At the back of each drone wing a spar closes the section and carries the elevon: two per aircraft, 40 a year. Datum: the wing's chord plane, and the middle of the spar's length.

It runs between the outer faces of two end ribs, 602.5 mm apart. The wing's ribs end 7.5 mm ahead of the hinge line. Upper and lower skins, 0.6 mm thick, pass over it. Their outsides stand 11 mm above and 5 mm below the plane at the hinge line, each opening forwards at 5°.

The hinge axis lies 6.6 mm above the plane. Four bought hinges with 3 mm shanks, 14 mm long, sit 85 and 255 mm each side of the middle and point forwards, square to the axis and parallel to the upper skin. The elevon needs 1.5 mm of gap ahead of the axis. The push rod can load one hinge with 60 N, fore and aft.

The section is the same from end to end, so this is a strip sawn to a bevelled profile, then cut to 602.5 mm and drilled. Spruce is light, straight-grained along the span and bonds well to plywood skins.

Ribs and elevon gap leave exactly 6 mm fore and aft. The top and bottom are bevelled 5° each to lie against the skins, less a 0.1 mm bond line. The strip is therefore 15.9 mm high in front and 14.9 mm behind.

The four 3 mm holes go right through, at 5° to the chord plane. Each shank has 6 mm of its length in wood and the rest free inside the wing. At 60 N the bond sees 60/(π × 3 × 6) = 1.1 MPa in shear. Some 2 mm of wood remains above each hole, and the skin bonded over it keeps it from splitting.

The part in CadQuery (millimetres):

```python
"""Hinge spar. X runs along the span from the spar's middle, Z up from the chord plane, and Y aft, with the hinge line at Y = 462."""

import math
import cadquery as cq

GLUE = 0.1  # bond line under formed skins
ROOT_X = 302
WING_X, SEAM_X = ROOT_X + 0.5, 905
HINGE_Y, HINGE_GAP, HINGE_DEPTH = 462, 3, 4.5
SKIN_END = HINGE_Y - HINGE_GAP / 2
SKIN = 0.6
CLOSING = 5  # toward the hinge both faces are plane, and close at this angle
FOIL = {1: dict(root=44, seam=25, hinge=11, nose=60), -1: dict(root=30, seam=18, hinge=5, nose=66)}  # heights of the crest, and at the hinge; the turn at which the round nose ends
HINGE_SPAR_W, ELEVON_HINGES = 6, (-255, -85, 85, 255)
HINGE_D, HINGE_L = 3, 14


def sin(a):
    return math.sin(math.radians(a))


def cos(a):
    return math.cos(math.radians(a))


def tan(a):
    return math.tan(math.radians(a))


def flat_height(y, side):
    return FOIL[side]["hinge"] + (HINGE_Y - y) * tan(CLOSING)


AFT, ABOVE = cq.Vector(0, cos(CLOSING), -sin(CLOSING)), cq.Vector(0, sin(CLOSING), cos(CLOSING))


def hinge_spar_section():
    """y and z."""
    return [(y, side * (flat_height(y, side) - SKIN - GLUE)) for y, side in ((SKIN_END - HINGE_SPAR_W, -1), (SKIN_END, -1), (SKIN_END, 1), (SKIN_END - HINGE_SPAR_W, 1))]


def hinge_spar_holes():
    axis = cq.Vector(0, HINGE_Y + 0.4, FOIL[1]["hinge"] + 0.05) - ABOVE * HINGE_DEPTH
    return (
        cq.Workplane(cq.Plane(origin=axis, xDir=(1, 0, 0), normal=AFT * -1))
        .pushPoints([(x, 0) for x in ELEVON_HINGES])
        .circle(HINGE_D / 2)
        .extrude(HINGE_L)
    )


result = (
    cq.Workplane("YZ")
    .polyline(hinge_spar_section())
    .close()
    .extrude((SEAM_X - WING_X) / 2, both=True)
    .cut(hinge_spar_holes())
)
```
